A one-hand clamp for sheet metal needs its stationary jaw, 50,000 a year. Measure from the moving jaw's pivot, y toward the tips and x away from the moving jaw. The contact face stands at x = -3, y = 108, takes 2.5 kN in the x direction, and must sit on a land 15 mm wide. Work needs free space out to x = 40 between y = 45 and 85.

The jaw is joined permanently into a steel channel handle, 8.3 mm wide inside, and leaves it through a slot in the back that starts at y = -4.5. Inside the channel, the moving jaw's round end sweeps a radius of 10 mm about the pivot. The joint must hold its position while it is being made. The tool meets spatter, grit and sweat.

The load bends the arm most at its root, where the section is about 21 mm deep and 83 mm from the force. At 8.2 mm thick that gives 2500 × 83 / (8.2 × 21² / 6), about 340 MPa before the rise at the inner corner. Hardened 42CrMo4 carries it with room to spare. Drop forging gives the C shape with little waste at this volume, and asks for 5° of draft and 1.2 mm edge radii.

The 8.2 mm thickness also leaves 0.05 mm a side in the channel, a gap that braze fills by itself. The hidden tang stays 11 mm from the pivot, clear of the moving jaw. A shallow round recess in each side lets the handle's walls be staked in before brazing.

The tip thickens to 17.5 mm, and slopes back to the arm's 8.2 mm over a length of 18.5 mm. Draft leaves its end slightly ridged, so 0.7 mm is ground off for a flat about 15.7 mm wide, enough for the 15 mm land required. A 12 mm tip with 0.45 mm ground off would leave a flat only about 10 mm wide, 5 mm short. The inner edge of the arm lies near x = 47. Each side also has a shallow oval recess.

The part in CadQuery (millimetres):

```python
"""Fixed jaw."""

import math

import cadquery as cq

JAW_T, TIP_T = 8, 17.5
SIDE_PLAY, BRAZE_GAP = 0.15, 0.05  # a side
TANG_T = JAW_T + 2 * (SIDE_PLAY - BRAZE_GAP)  # the fixed jaw fills the channel, so that the braze wicks in
TIP, TIP_GAP, TIP_LAND, TIP_RAMP = cq.Vector(-3, 108), 0.1, 7, 18.5
TIP_CROWN = 0.7  # ground off the forged tip to leave a flat over 15 wide
JAW_SEAT, ARM_TOP = -4.5, 90
DRAFT, EDGE_R, RECESS, RECESS_DRAFT = 5, 1.2, 0.6, 30  # depths and drafts
FIXED_TIP = TIP.x + TIP_GAP / 2
TANG = [(12, 26.5, 40), (-1.5, 24, 1.5), (3.5, 12, 3), (11, 7, 8), (11, JAW_SEAT, 1.8)]
FIXED_JAW = [(FIXED_TIP - TIP_CROWN, 112, 3), (FIXED_TIP - TIP_CROWN, 103.5, 3), (41, 97, 7.5), (47, 68, 150), (47.5, 40, 10),
             *TANG, (18, JAW_SEAT, 1.5), (20.5, 2.5, 6), (68.5, 28, 12), (66, 73, 250), (58.5, 115, 14)]
OVAL, OVAL_W = [(30, 21.5), (39, 24.5)], 5.5
DENT_AT = (8.3, 16.4)
DENT_D = 8


def outline(corners):
    """A closed outline from (x, y, corner radius)."""
    points = [cq.Vector(x, y) for x, y, _ in corners]
    sketch = cq.Workplane("XY")
    for i, (_, _, r) in enumerate(corners):
        corner = points[i]
        back = (points[i - 1] - corner).normalized()
        ahead = (points[(i + 1) % len(points)] - corner).normalized()
        half_angle = back.getAngle(ahead) / 2
        start = corner + back * (r / math.tan(half_angle))
        middle = corner + (back + ahead).normalized() * (r / math.sin(half_angle) - r)
        end = corner + ahead * (r / math.tan(half_angle))
        sketch = sketch.lineTo(start.x, start.y) if i else sketch.moveTo(start.x, start.y)
        sketch = sketch.threePointArc(middle, end)
    return sketch.close()


def half_jaw(corners, thickness):
    """A forged jaw above its parting line, thick at the tip."""
    land, ramp, flat = TIP.x + TIP_LAND, TIP.x + TIP_LAND + TIP_RAMP, thickness / 2
    above_tip = (
        cq.Workplane("XZ", origin=(0, ARM_TOP, 0))
        .polyline([(land, TIP_T / 2), (ramp, flat), (80, flat), (80, TIP_T), (land, TIP_T)])
        .close()
        .extrude(-30)
    )
    above_arm = (
        cq.Workplane("XY")
        .box(160, 120, TIP_T, centered=(True, False, False))
        .translate((0, ARM_TOP - 120, flat))
    )
    half = outline(corners).extrude(TIP_T / 2, taper=DRAFT).cut(above_tip).cut(above_arm)
    # round the rim of the top, but not the creases at the ends of the ramp
    return (
        half.faces()
        .filter(lambda f: f.normalAt().z > 0.9)
        .edges()
        .filter(lambda e: min(abs(e.Center().x - land), abs(e.Center().x - ramp)) > 1e-4)
        .fillet(EDGE_R)
    )


def fixed_forging():
    (x0, y0), (x1, y1) = OVAL
    recesses = (
        cq.Workplane("XY", origin=(0, 0, TANG_T / 2 - RECESS))
        .pushPoints([((x0 + x1) / 2, (y0 + y1) / 2)])
        .slot2D(math.hypot(x1 - x0, y1 - y0) + OVAL_W, OVAL_W, math.degrees(math.atan2(y1 - y0, x1 - x0)))
        .moveTo(*DENT_AT)
        .circle(DENT_D / 2)
        .extrude(2, taper=-RECESS_DRAFT)
    )
    return half_jaw(FIXED_JAW, TANG_T).cut(recesses).mirror("XY", union=True)


crown = cq.Workplane("YZ", origin=(FIXED_TIP, 0, 0)).rect(300, 40).extrude(-10)

result = fixed_forging().cut(crown)
```
